- Fills the gap between two sloping end covers along one side of a robot, and carries the edge of the battery hatch.
- Datum: the robot's middle is x = 0, its centre line y = 0, and the battery lid's top z = 0.
- Two pillars with M4 threads stand at x = ±90, y = 150. Their tops are at z = 25.
- The covers begin at x = ±128. Their outer faces slope at 49° and reach their lower edge at y = 197, z = −16.7. The sill should continue that face.
- The hatch spans x = ±115. It rests on a rubber strip, 224 × 22 × 3, and is held by two M6 hand knobs at x = ±78, 19 mm up the slope from the lower edge.
- A tyre turns below z = −41.
- Outdoors, in rain. The sill comes off for service.
- 300 a year.

One bend gives both surfaces that are wanted: a level ledge for the pillars and a slope in line with the covers. The sill is 1.9 mm 5052 sheet, laser-cut and bent.

It is 254 mm long, which leaves 1 mm to each cover. The ledge's underside sits on the pillars at z = 25. It is about 17 mm deep, enough for an M4 button head beside the bend. From there the sheet runs down to the covers' lower edge and stays more than 20 mm clear of the tyre.

The hatch is opened often and by hand, so the knobs need threads that stay in place. Two 8.7 mm holes take self-clinching M6 nuts on the inner face, and the rubber strip lies over them. Two 5.2 mm holes at x = ±121 sit in the open strips between hatch and covers. They were meant as drains, but the slope there is open below and sheds its water over the lower edge, so they drain nothing and can be left out.

The part in FreeCAD (millimetres):

```python
"""Hatch sill. Here z = 0 is the ground, 370.66 below the battery lid's top, and the sill is drawn on the -y side."""

import math
import FreeCAD as App
import Part
from FreeCAD import Vector

THIN, THICK = 1.9, 4.76  # sheet gauges
BEND_R = 2  # inside radius
FOAM_GAP = 2
CLEAR = {3: 3.4, 4: 4.5, 5: 5.5, 6: 6.6, 8: 9}
CLINCH = {4: (5.4, 7.9, 2), 5: (6.4, 8.7, 2), 6: (8.7, 11, 4)}  # shank, body, height
TUB_Y = 160
WALL_TOP = 362
FRAME_TOP = WALL_TOP + THICK
DECK_Z = FRAME_TOP + FOAM_GAP
DECK_TOP = DECK_Z + THIN
SCREW_Y = TUB_Y - 10
POST_AT = [(x, -SCREW_Y) for x in (-90, 90)]
POST_H = 25
SKIRT_Y = 197
SKIRT_Z = 354
CREST_Y = 120
CREST_Z = 443
COVER_START = 128
SLOPE = math.degrees(math.atan2(CREST_Z - SKIRT_Z, SKIRT_Y - CREST_Y))
HATCH_X = 115
KNOB_X, KNOB_UP = 78, 19


def spots(place, points, z=0):
    return [place * App.Placement(Vector(x, y, z), App.Rotation()) for x, y in points]


def fillet_at(shape, y, z, radius):
    """Round the edge along x that passes through y, z."""
    middle = Vector(0, y, z)
    edges = [e for e in shape.Edges if e.CenterOfMass.distanceToPoint(middle) < 0.001]
    return shape.makeFillet(radius, edges)


def bore(shape, places, d, depth):
    """Holes that run into the metal against each place's z."""
    drill = Part.makeCylinder(d / 2, depth + 2, Vector(0, 0, -depth - 1))
    return shape.cut([drill.transformed(place.toMatrix()) for place in places])


NEAR_SLOPE = App.Placement(Vector(0, -SKIRT_Y, SKIRT_Z), App.Rotation(Vector(1, 0, 0), SLOPE))  # y up the slope
KNOBS = [(-KNOB_X, KNOB_UP), (KNOB_X, KNOB_UP)]


def slope_y(z):
    """Half width of the covers at height z."""
    return SKIRT_Y - (z - SKIRT_Z) / math.tan(math.radians(SLOPE))


def make_hatch_sill():
    ledge = DECK_TOP + POST_H + THIN
    slope = math.radians(SLOPE)
    back = POST_AT[0][1] + 8
    outer = (-slope_y(ledge), ledge)
    inner = (outer[0] + THIN * math.tan(slope / 2), ledge - THIN)
    section = [
        (back, ledge),
        outer,
        (-SKIRT_Y, SKIRT_Z),
        (-SKIRT_Y + THIN * math.sin(slope), SKIRT_Z - THIN * math.cos(slope)),
        inner,
        (back, ledge - THIN),
    ]
    start, end = 1 - COVER_START, COVER_START - 1
    wire = Part.makePolygon([Vector(start, y, z) for y, z in section + section[:1]])
    sill = Part.Face(wire).extrude(Vector(end - start, 0, 0))
    sill = fillet_at(sill, *outer, BEND_R + THIN)
    sill = fillet_at(sill, *inner, BEND_R)

    sill = bore(sill, spots(App.Placement(), POST_AT, ledge), CLEAR[4], THIN)
    sill = bore(sill, spots(NEAR_SLOPE, KNOBS), CLINCH[6][0], THIN)
    sill = bore(sill, spots(NEAR_SLOPE, [(s * (HATCH_X + 6), KNOB_UP) for s in (-1, 1)]), 5.2, THIN)  # beside the hatch
    return sill


result = make_hatch_sill()
Part.show(result)
```
